If a robot's shoulder drive runs away, the arm has to be caught at the end of its swing. It then brings 21 J and may turn only 4° more once it has met the buffers. Two buffers share the blow in each direction, and four sit in each robot, so 1,600 a year.

Each lies in a milled ring-shaped pocket round the shoulder's axis, between radii of 26 and 52 mm and 28 mm deep. One end of the pocket is a rib whose face is parallel to a radius and 5 mm from it. The pocket's corners there are rounded 6.5 mm. At the other end stands a rigid metal jaw with a radial face, 35° from the rib's middle line. It sweeps toward the rib. The pockets on the two sides of a rib are mirror images. Indoor air; the piece stays in place for the robot's life unless there is a crash.

Each buffer must take 10.5 J in about 2.7 mm, since 4° at 39 mm radius is no more than that. Soft rubber would bottom out, so it is hard urethane, 60 Shore D, with a handbook modulus of about 100 MPa.

The block fills the pocket from rib to jaw: 23 mm wide, 25 high and about 19 long at its middle. Its stiffness is 100 × 23 × 25 / 19 = 3 kN/mm, and 10.5 J then squeezes it by 2.6 mm, or 3.9°. That is close to the limit, so a crash test must confirm the modulus.

Rubber keeps its volume and has to bulge somewhere. The buffer leaves 1.5 mm at each curved side and 3 mm in height. Its back corners are rounded 6 mm, to lie inside the pocket's 6.5, and 0.05 mm is left for glue at the rib.

It is cut from flat 25 mm sheet. Turned over, the same piece fits the mirrored pocket.

The part in CadQuery (millimetres):

```python
"""Shoulder buffer. Urethane, 60 Shore D: the link has only four degrees to stop in. Its back lies on a rib; turned over, it fits the rib's other side."""

import math
import cadquery as cq

GLUE_GAP = 0.05
BUFFER_H = 25
BUFFER_R = 6
STRIKER_PLAY = 0.1
TRACK_R = (26, 52)
TRACK_RIB = 10
TRACK_ROOM = 1.5
BUFFER_ANGLE = 35
LINK_R = 56


def polar(r, angle, centre=(0, 0)):
    return centre[0] + r * math.cos(math.radians(angle)), centre[1] + r * math.sin(math.radians(angle))


def annulus(inner, outer, centre, height):
    return cq.Workplane("XY").moveTo(*centre).circle(outer).circle(inner).extrude(height)


def sector(inner, outer, start, end, centre, height):
    wedge = (
        cq.Workplane("XY")
        .polyline([centre, polar(2 * outer, start, centre), polar(2 * outer, end, centre)])
        .close()
        .extrude(height)
    )
    return annulus(inner, outer, centre, height).intersect(wedge)


back = TRACK_RIB / 2 + GLUE_GAP
centre = polar(STRIKER_PLAY, 180 - BUFFER_ANGLE)
rib = cq.Workplane("XY").box(LINK_R + back, LINK_R, BUFFER_H, centered=False).translate((-LINK_R, 0, 0))

buffer = (
    sector(TRACK_R[0] + TRACK_ROOM, TRACK_R[1] - TRACK_ROOM, 90 - BUFFER_ANGLE, 90, centre, BUFFER_H)
    .cut(rib)
    .faces("<X")
    .edges("|Z")
    .fillet(BUFFER_R)
)

result = buffer
```
